A flooded thruster motor is held in a plastic hub by a nose that also covers the end of its shaft. Two thrusters per vehicle use it, so 240 are needed each year.

From the hub's flat front face, outward:
- The hub is 27 mm across. Its four struts reach out to 5 mm beside the nose, and stand 0.3 mm outside the hub's radius there.
- The motor's tube stands 4.5 mm proud, threaded M12 × 1. Its hexagon sits in the hub; tightening the nose must draw it home.
- A bearing flange and a collar, both 9.5 mm across, turn or sit beyond the tube, and the shaft ends at 10.8 mm. Neither may touch the nose.
- Thrust on the motor reaches 20 N either way.
- Water must pass through the nose to flush the bearings.
- The nose faces the propeller's inflow, in fresh and sea water to 50 m.

The nose is both nut and fairing, so it is turned from 6061 bar and anodised. Plastic threads would relax under the steady clamping load.

Its M12 × 1 thread is 6.2 mm deep and takes the full 4.5 mm that stands proud. With 20 N on it, strength isn't the question; the length leaves room to tighten before the thread ends.

Behind the thread an 11 mm bore continues to 11.3 mm. That clears the collar by 0.75 mm all round and the shaft's end by 0.5 mm.

The shaft then sets the length. The nose is 14 mm long, with 2.7 mm of metal at the tip and about 1.4 mm at the bore's corner. A spherical cap gives a smooth inflow in that short height. Before it comes a straight 3 mm land at the hub's 27 mm diameter, which the chuck holds while the cap is turned.

A 2 mm hole through the tip lets the flushing water pass.

A smooth cap would leave nothing for a tool to turn, as the struts reach 2 mm past the 3 mm land. The nose couldn't be tightened reliably, or undone once thread locker has set. So two 2.2 mm holes take the 2 mm pins of a spanner. They run parallel to the axis, 18 mm apart across the cap and 3 mm deep at their centres, and leave 2.4 mm of metal to the bore. They are milled, since a drill would wander on the cap's slope of 41° there. The spanner's pins must be at least 6.5 mm long, to reach the holes' floors past the tip.

The model, in CadQuery:

```python
"""Wing nose. The hub's front face is z = 0, and the nose points to -z."""

import cadquery as cq

PITCH = {2: 0.4, 2.5: 0.45, 3: 0.5, 4: 0.7, 5: 0.8, 6: 1, 8: 1, 10: 1, 12: 1}  # ISO metric, fine from M8 up
WING_POD_D = 27
WING_NOSE = 14
NOSE_THREAD = 12
NOSE_THREAD_L = 6.2
NOSE_HOLE_L = 11.3
NOSE_VENT_D = 2
NOSE_LAND = 3  # a straight rim for the chuck
PIN_HOLE_D, PIN_HOLE_SPAN, PIN_HOLE_FLOOR = 2.2, 18, 7.65  # for a spanner's 2 mm pins; 3 deep at their centres


def cap_end(d, z0, z1):
    """A shallow pod's end: a spherical cap."""
    h = z0 - z1
    r = ((d / 2) ** 2 + h**2) / (2 * h)
    return cq.Workplane("XY", origin=(0, 0, z1 + r)).sphere(r)


core = NOSE_THREAD - PITCH[NOSE_THREAD]

cone = (
    cq.Workplane("XY")
    .circle(WING_POD_D / 2)
    .extrude(-WING_NOSE - 1)
    .intersect(cap_end(WING_POD_D, -NOSE_LAND, -WING_NOSE))
    .faces(">Z")
    .workplane(origin=(0, 0, 0))
    .hole(NOSE_THREAD, NOSE_THREAD_L)
    .faces(">Z")
    .workplane(origin=(0, 0, 0))
    .hole(core, NOSE_HOLE_L)
    .faces(">Z")
    .workplane(origin=(0, 0, 0))
    .hole(NOSE_VENT_D)
)

pin_holes = (
    cq.Workplane("XY", origin=(0, 0, -PIN_HOLE_FLOOR))
    .pushPoints([(s * PIN_HOLE_SPAN / 2, 0) for s in (-1, 1)])
    .circle(PIN_HOLE_D / 2)
    .extrude(PIN_HOLE_FLOOR - WING_NOSE)
)

result = cone.cut(pin_holes)
```
